We need a worm that sits on the motor shaft of a fire monitor's aiming drive and turns a bronze wheel. With the power off, the wheel must not be able to drive it back. Datum: the point on the worm's axis opposite the wheel's middle, z toward the motor, mm.

- Wheel: 36 teeth, module 1.5, throated for a right-handed single-start worm, 36 centres, 14 face. It drives a second worm, 64:1, which carries the monitor's load and locks by itself.
- Far end: 608 bearing, 8 bore, from z = -31 to -24.
- Motor: 8 shaft with a flat, its tip at z = 48. Its boss is at z = 69. A thrust bearing, 8 x 16 x 5, and a 0.5 shim go between boss and worm.
- The motor's housing, with a 22 bore, slides over the worm from the far end.

Motor torque is 0.29 N m at 3,000 rpm and 0.57 at the current limit, when the thrust reaches 0.5 kN. It runs in grease. 600 a year.

Sliding on bronze at 3,000 rpm asks for a hard, smooth flank. I take C45, turned between collet and centre and hardened, with polished flanks and a ground journal.

Centres and wheel leave a pitch diameter of 17.8 mm. One start of module 1.5 then has a lead angle of 4.8 degrees. To lock, it needs a friction of tan 4.8° x cos 20° = 0.08. Greased steel on bronze has about 0.1 at rest, so the worm holds a standing wheel, but with little in hand: running, friction falls to about 0.04, so it won't stop a turning wheel, and shaking can make it creep. The second worm, behind the wheel, keeps the monitor's load off it. The thread's outside is 20.8 mm, which passes the housing's 22 mm bore.

The thread is 26 mm long. At mid-face the wheel's 57.2 mm tip circle dips into the thread's outside over 25.5 mm of that, so it covers the whole mesh. Either side the shaft drops to 12 mm, below the 14.2 mm root, so the cutter runs out freely. That 12 mm also makes the shoulder for the 608 bearing.

At the motor end a hub, 16 mm across to match the thrust bearing, ends at z = 63.5. It is reamed 8.02 mm for the shaft, with 1 mm to spare beyond the shaft's tip. An M4 set screw on the flat drives it. Its flat tip reaches 1.25 mm either side of the axis, so 0.57 N m loads its edge with about 460 N, which an M4 thread carries easily.

The part in CadQuery (millimetres):

```python
"""Actuator worm."""

import math
import cadquery as cq

REAMING_STOCK = 0.25
SHIM = 0.5  # picked at assembly, so that each worm has 0.05 of end float


class WormGear:
    """A right-handed single-start worm and its wheel, 20 degree flanks."""

    def __init__(self, module, teeth, centres, thread, backlash):
        self.thread, self.backlash = thread, backlash
        self.helix = round(math.degrees(math.asin(module / (2 * centres - module * teeth))), 1)
        self.lead = round(math.pi * module / math.cos(math.radians(self.helix)), 3)
        self.wheel_d = teeth * module / math.cos(math.radians(self.helix))
        self.worm_d = 2 * centres - self.wheel_d
        self.worm_tip, self.worm_root = round(self.worm_d + 2 * module, 1), round(self.worm_d - 2.4 * module, 1)

    def groove(self, d):
        """Width of the worm's groove at diameter d."""
        return self.lead / 2 + self.backlash + (d - self.worm_d) * math.tan(math.radians(20))


MOTOR_GEAR = WormGear(module=1.5, teeth=36, centres=36, thread=26, backlash=0.1)
MOTOR_FACE = 8
MOTOR_SHAFT = 23
MOTOR_BOSS = 2
TIP_BEARING, TIP_SEAT, WORM_HUB_L, WORM_SET_SCREW = (8, 22, 7), 24, 20, -9  # 608
HUB_THRUST = (8, 16, 5)  # F8-16M: takes the worm's thrust to the motor's boss
WORM_HUB_END = MOTOR_FACE - MOTOR_BOSS - HUB_THRUST[2] - SHIM


def motor_worm_blank(pad):
    """The motor's worm for a case whose pad lies so far from the mesh."""
    g, end, hub = MOTOR_GEAR, -TIP_SEAT - TIP_BEARING[2], pad + WORM_HUB_END
    journal, shank, tip, hub_r = 8.005 / 2, 12 / 2, g.worm_tip / 2, 16 / 2
    half, fillet = g.thread / 2, 0.8
    return (
        cq.Workplane("XZ")
        .moveTo(0, end)
        .lineTo(journal - 0.5, end)
        .lineTo(journal, end + 0.5)
        .lineTo(journal, -TIP_SEAT)
        .lineTo(shank - 0.3, -TIP_SEAT)
        .lineTo(shank, -TIP_SEAT + 0.3)
        .lineTo(shank, -half - fillet)
        .tangentArcPoint((shank + fillet, -half), relative=False)
        .lineTo(tip - 1, -half)
        .lineTo(tip, -half + 1)
        .lineTo(tip, half - 1)
        .lineTo(tip - 1, half)
        .lineTo(shank + fillet, half)
        .tangentArcPoint((shank, half + fillet), relative=False)
        .lineTo(shank, hub - WORM_HUB_L)
        .lineTo(hub_r - 1, hub - WORM_HUB_L)
        .lineTo(hub_r, hub - WORM_HUB_L + 1)
        .lineTo(hub_r, hub - 0.5)
        .lineTo(hub_r - 0.5, hub)
        .lineTo(0, hub)
        .close()
        .revolve(360, (0, 0, 0), (0, 1, 0))
    )


CASE_PAD = 63


def cut_worm(body, gear, z):
    """The thread, one turn at a time; the middle of its groove lies on +x at height z."""
    turns, over = math.ceil(gear.thread / 2 / gear.lead + 0.5), gear.worm_tip + 0.6
    outline = [(d / 2, side * gear.groove(d) / 2) for d, side in ((gear.worm_root, -1), (over, -1), (over, 1), (gear.worm_root, 1))]
    helix = cq.Wire.makeHelix(gear.lead, gear.lead, gear.worm_d / 2)
    groove = cq.Workplane("XZ").polyline(outline).close().sweep(helix, isFrenet=True)
    for k in range(-turns, turns):
        body = body.cut(groove.translate((0, 0, z + k * gear.lead)))
    return body


pad = CASE_PAD
worm = cut_worm(motor_worm_blank(pad), MOTOR_GEAR, 0)

# reamed bore for the motor's shaft, with its deeper pilot hole
bore_d, bore_depth = 8.02, MOTOR_SHAFT - MOTOR_FACE + WORM_HUB_END + 1
hub_end = cq.Workplane("XY", origin=(0, 0, pad + WORM_HUB_END))
bore = hub_end.circle(bore_d / 2).extrude(-bore_depth)
pilot = hub_end.circle(round(bore_d - REAMING_STOCK, 1) / 2).extrude(-(bore_depth + 0.6))

# M4 set screw, through one wall of the hub
set_screw = cq.Workplane("YZ", origin=(16 / 2, 0, pad + WORM_SET_SCREW)).circle(4 / 2).extrude(-4.6)

result = worm.cut(bore).cut(pilot).cut(set_screw)
```
